This part catches the dirt in a DN80 water strainer. Measure from the shoulder in the body on which its inner end rests.

The body centres that end in a bore of 90.8 mm, about 7 mm deep; the shoulder's opening is 80 mm. At the other end the cover has a recess, also 90.8 mm in bore, whose floor is 175 mm from the shoulder. The cover must close on the body without squeezing the part. It goes in and out through a 94 mm mouth.

Water at up to 70 °C enters through the shoulder and flows outward into the room around, at 40 m³/h. The part may cost 0.05 bar when clean, and is taken out and washed when the loss reaches 0.5 bar. A 2 mm ball must not pass through it or round its ends. Make 3,000 a year.

A plain tube of perforated sheet does the job, in stainless 304 because it stays wet and gets scrubbed. It is 174.5 mm long, which leaves 0.5 mm of end play, and 90 mm across, so the gap at either end is 0.8 mm at worst.

The holes are 1.5 mm, 5,400 of them in staggered rows, with 1.5 mm of metal between. They open 9,540 mm²; at 1.16 m/s the loss is about 0.02 bar. At 0.5 bar the hoop stress is 0.05 × 44.6 / 0.8 = 2.8 MPa, or under 6 MPa if the holes take half the metal, so 0.8 mm sheet is ample.

The sheet is pierced flat, rolled and butt welded. Plain margins of nearly 10 mm keep the holes out of the body's seat, and a plain strip of about 10 mm leaves room for the seam.

CAD program (FreeCAD, mm):

```python
"""Screen. Perforated sheet, rolled and butt welded: staggered rows between two plain margins."""

import FreeCAD as App
import Part
from FreeCAD import Vector
from math import degrees

FACE = 192
SEAT = 21
RECESS = 4
SCREEN_D, SCREEN_T, SEAM, END_PLAY = 90, 0.8, 0.1, 0.5
SCREEN_L = FACE + RECESS - SEAT - END_PLAY
SCREEN_R = (SCREEN_D - SCREEN_T) / 2
PERF_D, PERF_PITCH, PERF_COLUMNS, PERF_ROWS = 1.5, 3, 90, 60
ROW_PITCH = 2.6
MARGIN = (SCREEN_L - PERF_ROWS * ROW_PITCH) / 2

ORIGIN, AXIS = Vector(0, 0, 0), Vector(0, 0, 1)


def screen_band(height, holes=0, shift=0):
    """One hoop of the screen, plain or with a row of holes."""
    seam, step = degrees(SEAM / SCREEN_R), degrees(PERF_PITCH / SCREEN_R)
    inner, outer = SCREEN_R - SCREEN_T / 2, SCREEN_R + SCREEN_T / 2
    section = Part.makePolygon([
        Vector(inner, 0, 0),
        Vector(outer, 0, 0),
        Vector(outer, 0, height),
        Vector(inner, 0, height),
        Vector(inner, 0, 0),
    ])
    band = Part.Face(section).revolve(ORIGIN, AXIS, 360 - seam)
    if holes:
        first = (360 - seam - (holes - 0.5) * step) / 2 + shift * step
        punch = Part.makeCylinder(
            PERF_D / 2, 2 * SCREEN_T, Vector(SCREEN_R - SCREEN_T, 0, height / 2), Vector(1, 0, 0)
        )
        punches = [punch.rotated(ORIGIN, AXIS, first + i * step) for i in range(holes)]
        band = band.cut(punches)
    return band


def faces_without(band, *levels):
    """The faces of the band, less the end faces at the given heights."""
    return [
        face for face in band.Faces
        if all(abs(face.CenterOfMass.z - z) > 1e-4 for z in levels)
    ]


def raised(faces, z):
    """The faces, moved up by z."""
    return [face.translated(Vector(0, 0, z)) for face in faces]


# the seam is welded shut and dressed flush; it is drawn as the gap before welding
margin = screen_band(MARGIN)
rows = [
    faces_without(screen_band(ROW_PITCH, PERF_COLUMNS, shift), 0, ROW_PITCH)
    for shift in (0.5, 0)
]
skin = faces_without(margin, MARGIN) + raised(faces_without(margin, 0), SCREEN_L - MARGIN)
for k in range(PERF_ROWS):
    skin += raised(rows[k % 2], MARGIN + k * ROW_PITCH)

sewn = Part.makeCompound(skin)
sewn.sewShape()
result = Part.makeSolid(sewn.Shells[0])
Part.show(result)
```
